Between a servo motor's housing and its power socket we need a hollow, splash-proof base in which three phase leads and an earth lead can loop. Taking the socket's centre line as datum, the housing, black anodised but for a bare spot at its earth screw, has a flat 48 mm wide with M4 threads on a 34 mm square that run through into the motor, a lead hole 5 mm to the rear with a grommet lip 25 mm across and 2 mm high, and an earth screw 13 mm to the front; a 1 mm gasket on that flat must end up 0.8 mm thick. The socket has a 44 mm square flange on the same screw pattern, a tail 34 mm across, solder cups reaching 11 mm below its flange and an O-ring of 37 × 1.5 mm, and its seat may stand up to 45 mm above the housing. The block must pass earth current from metal to metal at about 100 °C; build rate is 10,000 a year.

A small hollow box with four bosses is quick to die-cast. It is A380, and its two sealing faces are milled and left bare to carry earth.

It is 48 mm square, the width of the flat, and 29.5 mm high. That leaves about 17 mm between solder cups and grommet for the leads. The walls are 2.6 mm thick at the foot and the roof is 3 mm.

Four feet, 6.4 mm across and 0.8 mm high, stand round the screw holes and touch the housing. They set the gasket's squeeze at 20 % and offer bare metal for the earth contact, which needs bare metal under them too. The housing is drawn anodised there, and anodising insulates, so the feet give no sure earth yet: a spot 8 mm across round each thread must be masked from the anodising, or cleaned of it, before the block goes on.

The same four long M4 screws clamp socket, block and gasket, through 4.5 mm holes cored from both ends. They stand outside the O-ring, so their threads need sealant to keep water from following them into the motor. The roof has a 35 mm opening for the socket's tail and an O-ring groove 1.2 mm deep. The sides lean in by 1° so that the casting leaves the die.

The part in FreeCAD (millimetres):

```python
"""Power block."""

import math

import FreeCAD as App
import Part
from FreeCAD import Vector

GASKET_SET = 0.8
STOCK = 0.5  # left on castings where they are machined
DRAFT = 1.5
CORE_DRAFT = 4
CLEARANCE = {3: 3.4, 4: 4.5, 6: 6.6}
BLOCK_W, BLOCK_H, BLOCK_CORNER, BLOCK_EDGE, BLOCK_DRAFT = 48, 29.5, 3, 1.8, 1
BLOCK_WALL, BLOCK_BOSS_D, BLOCK_FOOT_D = 3, 10, 6.4  # four feet stand through the gasket
SOCKET_SEAT_D = 35
O_RING, O_RING_GROOVE = (37, 1.5), (2.1, 1.2)  # bore and cord; width and depth, for a squeeze of 20 %
SOCKET_SCREWS = 34


def tan(degrees):
    return math.tan(math.radians(degrees))


def turn(point, degrees):
    c, s = math.cos(math.radians(degrees)), math.sin(math.radians(degrees))
    return (point[0] * c - point[1] * s, point[0] * s + point[1] * c)


def pinwheel(point):
    return [turn(point, 90 * k) for k in range(4)]


def outline(points, z):
    """A closed wire at height z through (x, y) corners; the third number rounds that corner."""
    arcs = []
    for i, (x, y, radius) in enumerate(points):
        corner = Vector(x, y, z)
        before = Vector(*points[i - 1][:2], z).sub(corner).normalize()
        after = Vector(*points[(i + 1) % len(points)][:2], z).sub(corner).normalize()
        half = before.getAngle(after) / 2
        inward = (before + after).normalize()
        reach = radius / math.tan(half)
        arcs.append((corner + before * reach,
                     corner + inward * (radius / math.sin(half) - radius),
                     corner + after * reach))
    edges = []
    for i, arc in enumerate(arcs):
        edges.append(Part.Arc(*arc).toShape())
        edges.append(Part.LineSegment(arc[2], arcs[(i + 1) % len(arcs)][0]).toShape())
    return Part.Wire(edges)


def core_pin(diameter, length, draft=CORE_DRAFT):
    """A tapered pin of a die, down from z = 0."""
    r = diameter / 2
    pin = Part.makeCone(r - length * tan(draft), r, length, Vector(0, 0, -length))
    tip = [e for e in pin.Edges if abs(e.CenterOfMass.z + length) < 1e-3]
    return pin.makeFillet(min(0.8, r / 3), tip)


def o_ring_groove():
    """Under a socket's flange, down from z = 0."""
    (bore, _), (width, depth) = O_RING, O_RING_GROOVE
    base = Vector(0, 0, -depth)
    return Part.makeCylinder(bore / 2 + width, depth, base).cut(Part.makeCylinder(bore / 2, depth, base))


SOCKET_HOLES = pinwheel((SOCKET_SCREWS / 2, SOCKET_SCREWS / 2))


def block_outside(z, edge=0):
    """The section of the outside, which narrows upward."""
    inset = (z + STOCK) * tan(BLOCK_DRAFT) + edge
    half = BLOCK_W / 2 - inset
    return outline([(*p, BLOCK_CORNER - inset) for p in pinwheel((half, half))], z)


def block_hollow(z):
    """The section of the room inside, which narrows upward."""
    inset = (z + STOCK) * tan(DRAFT)
    wall, boss = BLOCK_W / 2 - BLOCK_WALL + 0.4 - inset, (SOCKET_SCREWS - BLOCK_BOSS_D) / 2 - inset
    quarter = [(wall, -boss, 2.5 - inset), (wall, boss, 2.5 - inset), (boss, boss, BLOCK_BOSS_D / 2 + inset)]
    return outline([(*turn(p, 90 * k), p[2]) for k in range(4) for p in quarter], z)


def block_casting():
    """As it leaves the die; z = 0 is the land that lies on the gasket."""
    top, ceiling, sole = BLOCK_H + STOCK, BLOCK_H - BLOCK_WALL, -GASKET_SET - STOCK
    # drafted sides, with a chamfer round the top
    casting = Part.makeLoft(
        [block_outside(-STOCK), block_outside(top - BLOCK_EDGE), block_outside(top, BLOCK_EDGE)], True, True)
    # hollow, with a screw boss in each corner
    hollow = Part.makeLoft([block_hollow(-STOCK), block_hollow(ceiling)], True, True)
    hollow = hollow.makeFillet(0.8, [e for e in hollow.Edges if abs(e.CenterOfMass.z - ceiling) < 1e-3])
    casting = casting.cut(hollow)
    casting = casting.cut(core_pin(SOCKET_SEAT_D, BLOCK_WALL + 2, 2).translated(Vector(0, 0, top)))
    # feet, and the screw holes cored from both ends
    feet = [Part.makeCone(BLOCK_FOOT_D / 2 + 0.3, BLOCK_FOOT_D / 2 + STOCK, GASKET_SET, Vector(*p, sole))
            for p in SOCKET_HOLES]
    casting = casting.fuse(feet).removeSplitter()
    pin = core_pin(4.2, 13.5, 2.8)
    upward = pin.rotated(Vector(0, 0, 0), Vector(1, 0, 0), 180)
    pins = [upward.translated(Vector(*p, sole)) for p in SOCKET_HOLES]
    pins += [pin.translated(Vector(*p, top)) for p in SOCKET_HOLES]
    return casting.cut(pins)


# machined flat at the land and at the top
block = block_casting().common(
    Part.makeBox(2 * BLOCK_W, 2 * BLOCK_W, BLOCK_H, Vector(-BLOCK_W, -BLOCK_W, 0)))
block = block.cut(o_ring_groove().translated(Vector(0, 0, BLOCK_H)))
block = block.fuse([Part.makeCylinder(BLOCK_FOOT_D / 2, GASKET_SET, Vector(*p, -GASKET_SET))
                    for p in SOCKET_HOLES]).removeSplitter()
block = block.cut([Part.makeCylinder(CLEARANCE[4] / 2, BLOCK_H + GASKET_SET + 2, Vector(*p, -GASKET_SET - 1))
                   for p in SOCKET_HOLES])

result = block.removeSplitter()
Part.show(result)
```
